Inside a robot joint, a twisted bundle of wires up to 4 mm thick leaves a steel tube that turns ±360° at up to 360°/s, and this fixed part must lead it out without chafing and give a cable tie something to hold. Measured from the top face of the fixed bridge and the tube's axis, the tube has an 8 mm bore and ends 0.8 mm below that face, inside a 14 mm hole in the bridge whose bearing also ends 0.8 mm down; an M2.5 thread lies 18 mm to one side, and the wires leave towards the other side, tied 11.5 mm from the axis; the bridge ends 10 mm from the axis there, so a tie 2.5 mm wide can pass beneath. The yearly need is 15,000.

The wires should never touch the turning tube's edge. A spigot 7.5 mm across therefore dips 1.7 mm into the tube, with 0.25 mm of air all round, and the wires run through its 5.8 mm bore. The mouth above is rounded with a 3 mm radius, so they bend over a smooth edge. The bore's lower edge, where they enter, is rounded too, with a 0.5 mm radius, because wires that lie against the tube's wall would chafe on a square one as they twist. This leaves 0.3 mm of the spigot's 0.8 mm wall flat at its end. The mould's halves meet in the bore where this radius ends, and that line must be free of flash.

A 13.8 mm pilot enters the bridge's hole by 0.5 mm and centres the part, clear of the bearing. One arm then needs only one screw.

Opposite the screw a 3 mm wide tongue carries the tie, and two small horns at its end keep the tie from slipping off.

Nylon PA6 is kind to the wires' insulation. At 15,000 a year, moulding gives mouth, pilot and tongue in one shot. The body is 2.5 mm thick, with 1° of draft on its outline and a slight taper in its holes.

CAD program (build123d, mm):

```python
"""Wire guide. A bell mouth that stands still in the end of the turning wire tube, with a tongue for the cable tie."""

import math
from build123d import *

CLEARANCE = {2.5: 2.9, 3: 3.4, 4: 4.5, 5: 5.5, 6: 6.6, 8: 9.0}
TUBE_BORE = 8.0
TUBE_BEARING = (9, 14, 3)  # 679
GUIDE, GUIDE_D, GUIDE_BORE, GUIDE_SCREW = 2.5, 16.0, 5.8, (-18, 0)
GUIDE_TONGUE = (14.5, 3.0)
STAY_WIDTH = 7.0
UP = (Align.CENTER, Align.CENTER, Align.MIN)


def chamfered(profile):
    """The corners (r, z) of a turned profile; a third number is the chamfer that takes that corner's place."""
    points = []
    for before, (r, z, *size), after in zip(profile[-1:] + profile[:-1], profile, profile[1:] + profile[:1]):
        if not size:
            points.append((r, z))
            continue
        for near in (before, after):
            share = size[0] / math.dist((r, z), near[:2])
            points.append((r + (near[0] - r) * share, z + (near[1] - z) * share))
    return points


def half_section(profile):
    with BuildSketch(Plane.XZ) as section:
        with BuildLine():
            Polyline(chamfered(profile), close=True)
        make_face()
    return section.sketch


(length, width), bore, spigot, pilot = GUIDE_TONGUE, GUIDE_BORE / 2, TUBE_BORE / 2 - 0.25, TUBE_BEARING[1] / 2 - 0.1
with BuildPart() as guide:
    with BuildSketch():
        Circle(GUIDE_D / 2)
        with Locations((GUIDE_SCREW[0] / 2, 0)):
            SlotCenterToCenter(-GUIDE_SCREW[0], STAY_WIDTH)
        Rectangle(length - 1, width, align=(Align.MIN, Align.CENTER))
        with Locations((length - 0.75, 0)):  # the horns keep the tie on
            SlotCenterToCenter(width + 1, 1.5, rotation=90)
    extrude(amount=GUIDE, taper=1)
    revolve(half_section([(0, -GUIDE), (spigot - 0.05, -GUIDE), (spigot, -0.5), (pilot - 0.02, -0.5), (pilot, 0), (0, 0)]), Axis.Z)
    revolve(half_section([(0, -GUIDE), (bore, -GUIDE), (bore + 0.1, GUIDE), (0, GUIDE)]), Axis.Z, mode=Mode.SUBTRACT)
    fillet(guide.faces().sort_by(Axis.Z)[-1].inner_wires()[0].edges(), GUIDE + 0.5)
    fillet(guide.faces().sort_by(Axis.Z)[0].inner_wires()[0].edges(), 0.5)  # the wires enter over this edge
    with Locations(GUIDE_SCREW):
        Cone(CLEARANCE[2.5] / 2, CLEARANCE[2.5] / 2 + 0.05, GUIDE, align=UP, mode=Mode.SUBTRACT)

result = guide.part
```
